Two upright spindles on a painting machine each spin a part at up to 200 rpm on top of a hollow arm, 140 mm wide. Design the body that carries one spindle. Heights run from the arm's top face. The arm has an 80 mm hole and four M5 nuts on a 98 mm circle. A gear unit hangs below with its face at -6, a 50 mm pilot 3 high and four M5 threads on a 70 mm circle. The spindle runs in two 6004 bearings (20 x 42 x 12), with a spacer 26 across and 28 long between their inner rings, under a 25 x 42 x 7 seal, and its head begins at 68. A turning cap, 109 inside, hangs down to 27. An M8 x 1 earthing brush must reach the spindle's spacer at 36. An unbalanced part pulls sideways with 70 N at 280. There is paint mist all round. 400 a year.

Both bearing seats, the arm's spigot and the gear unit's pilot must share one axis, so this is a turned part, in 6061 and powder coated. The bores, the spigot, the faces that meet the arm and the gear unit, and the brush's thread are masked and stay bare. Powder 0.07 thick would take the spigot to 80.04, too big for the arm's hole, and would cut the brush off from earth, which it reaches through the foot and the gear unit's case. In paint mist that risks a spark.

A 79.9 spigot drops into the arm's hole. The flange is 140 across, the arm's full width, and 25 thick, so the lower bearing sits inside it. A 60 boss rises to 67, just under the spindle's head.

The bearings lie at 6 and 46, with the brush's hole between them. At 40 spacing the upper one takes 70 x (280 - 12) / 40 = 470 N, about a tenth of its static rating. The seal fills the top of the upper bore. The lower seat has 0.1 of extra depth, so the outer rings' shoulders can't squeeze the balls.

Two rings of four 5.5 holes take the arm's and the gear unit's screws from above. All heads stay under the cap.

The model, in build123d:

```python
"""Spindle housing. Its foot takes the reducer's pilot. z runs from the top of the arm."""

import math
from build123d import *

X, Y, Z = Vector(1, 0, 0), Vector(0, 1, 0), Vector(0, 0, 1)
LEAD_IN = 0.5
CLEAR = {3: 3.4, 4: 4.5, 5: 5.5, 6: 6.6, 8: 9, 12: 13}
RING_D = 140
RING_H = 25
BOSS_D = 60
BOSS_H = 67
RING_PCD = 98
STATION_HOLE = 80
SPINDLE_BEARINGS = (6, 46)
T_UNIT_Z = -6
BRUSH_Z = 36
SERVO = {40: (30, 46, 8, 25, 4), 60: (50, 70, 14, 30, 5), 80: (70, 90, 19, 35, 6)}
BEARINGS = {6000: (10, 26, 8, 15.1), 6001: (12, 28, 8, 17.1), 6002: (15, 32, 9, 20.4), 6004: (20, 42, 12, 27), 7001: (12, 28, 8, 17.1)}


def boss(d, length, points, along=Z, mode=Mode.ADD):
    """Round bosses that start at the points."""
    with Locations(*(facing(p, along) for p in points)):
        Cylinder(d / 2, length, align=(Align.CENTER, Align.CENTER, Align.MIN), mode=mode)


def holes(d, depth, points, along=Z):
    boss(d, depth, points, along, Mode.SUBTRACT)


def facing(point, z, x=None):
    """A place at the point whose z axis lies along z."""
    return Plane(point, x or (Y if abs(z.X) > 0.9 else X), z).location


def circle(pcd, count=4, start=45):
    turns = [math.radians(start + 360 * k / count) for k in range(count)]
    return [(pcd / 2 * math.cos(t), pcd / 2 * math.sin(t)) for t in turns]


def outline(plane, *points):
    """A polygon; a third number rounds that corner."""
    with BuildSketch(plane) as sketch:
        Polygon(*(p[:2] for p in points), align=None)
        for p in points:
            if len(p) > 2:
                fillet(sketch.vertices().sort_by_distance((*p[:2], 0))[0], p[2])
    return sketch.sketch


def stepped(start, outside, inside=None, edge=LEAD_IN):
    """Half section of a round piece from steps (diameter, up to z), its outer corners chamfered."""
    def run(steps):
        starts = [start] + [z for _, z in steps]
        return [Vector(d / 2, z) for (d, end), first in zip(steps, starts) for z in (first, end)]

    ring = run(outside) + run(inside or [(0, outside[-1][1])])[::-1]
    points = []
    for before, at, after in zip(ring[-1:] + ring, ring, ring[1:] + ring[:1]):
        a, b = at - before, after - at
        broken = edge and at.X and a.cross(b).Z > 0 and min(a.length, b.length) > 2.2 * edge
        points += [at - a.normalized() * edge, at + b.normalized() * edge] if broken else [at]
    return outline(Plane.XZ, *((p.X, p.Y) for p in points))


(_, outside, width, _), (lower, upper), (pilot, pcd, *_) = BEARINGS[6004], SPINDLE_BEARINGS, SERVO[60]
with BuildPart() as housing:
    revolve(stepped(T_UNIT_Z, [(STATION_HOLE - 0.1, 0), (RING_D, RING_H), (BOSS_D, BOSS_H)],
                    [(pilot, lower - 1), (outside, lower + width + 0.1), (outside - 6, upper), (outside, BOSS_H)]))
    holes(CLEAR[5], RING_H - T_UNIT_Z, [(x, y, RING_H) for x, y in circle(RING_PCD) + circle(pcd)], -Z)
    holes(8, BOSS_D / 2, [(0, 0, BRUSH_Z)], X)

result = housing.part
```
